Signal lights show at the front and rear of a small aircraft, at the foot of a round tower. The LEDs sit on a board inside, facing down, so each needs a piece that brings the light outside.

Requirements, measured along the piece's horizontal axis from the aircraft's centre:

- The board's underside is 4.4 mm above the axis. The LED shines straight down on the piece's inner end, about 15 to 16 mm out.
- A round hole of 4.35 mm, split at the axis between cover and tower, leads outward from there. The cover's edge is 22.3 mm out.
- A slot in the cover, 6.1 mm wide, from 18.2 to 19.5 mm out, is there to hold it. The tower's wall begins at 19.7 mm.
- It drops in from above and may not be pulled out.
- It shows dark red when unlit.
- 40,000 a year.

The light has to turn through 90° without a separate mirror. A hollow 45° cone in the inner end does this. Light from above meets its surface at 45°, beyond polycarbonate's critical angle of about 39°, and is reflected along the axis. Tinted PC therefore serves as both mirror and lens.

The body is a 4.2 mm rod, 8.2 mm long, which runs from 14.8 to 23 mm and so stands 0.7 mm proud of the cover. Its outer face is slightly domed.

A flange of 5.8 × 1.1 mm drops into the cover's slot. Once the tower is on, its wall stands in front of the flange, so the piece needs no glue or screw.

All surfaces are round about one axis. The mould opens along it, parted at the flange, where the gate leaves its mark out of sight.

The model, in build123d:

```python
"""Lampshade. A light guide along z; its hollow cone turns the light of the LED above it outward.

z = 0 is its inner end, 14.8 mm from the aircraft's centre; z points outward and lies level in the aircraft.
"""

from build123d import *

LAMP_D, LAMP_FROM, LAMP_TIP = 4.2, 14.8, 23
LAMP_FLANGE_X, LAMP_FLANGE_D, LAMP_FLANGE_T = 18.3, 5.8, 1.1

r, flange, face = LAMP_D / 2, LAMP_FLANGE_X - LAMP_FROM, LAMP_TIP - LAMP_FROM
with BuildPart() as lamp:
    with BuildSketch(Plane.XZ):
        with BuildLine():
            Polyline((0, r - 0.6), (r - 0.6, 0), (r - 0.05, 0), (r, flange), (LAMP_FLANGE_D / 2, flange), (LAMP_FLANGE_D / 2 - 0.03, flange + LAMP_FLANGE_T), (r, flange + LAMP_FLANGE_T), (r - 0.05, face - 0.5))
            TangentArc((0, face), (r - 0.05, face - 0.5), tangent=(1, 0))
            Line((0, face), (0, r - 0.6))
        make_face()
    revolve(axis=Axis.Z)

result = lamp.part
```
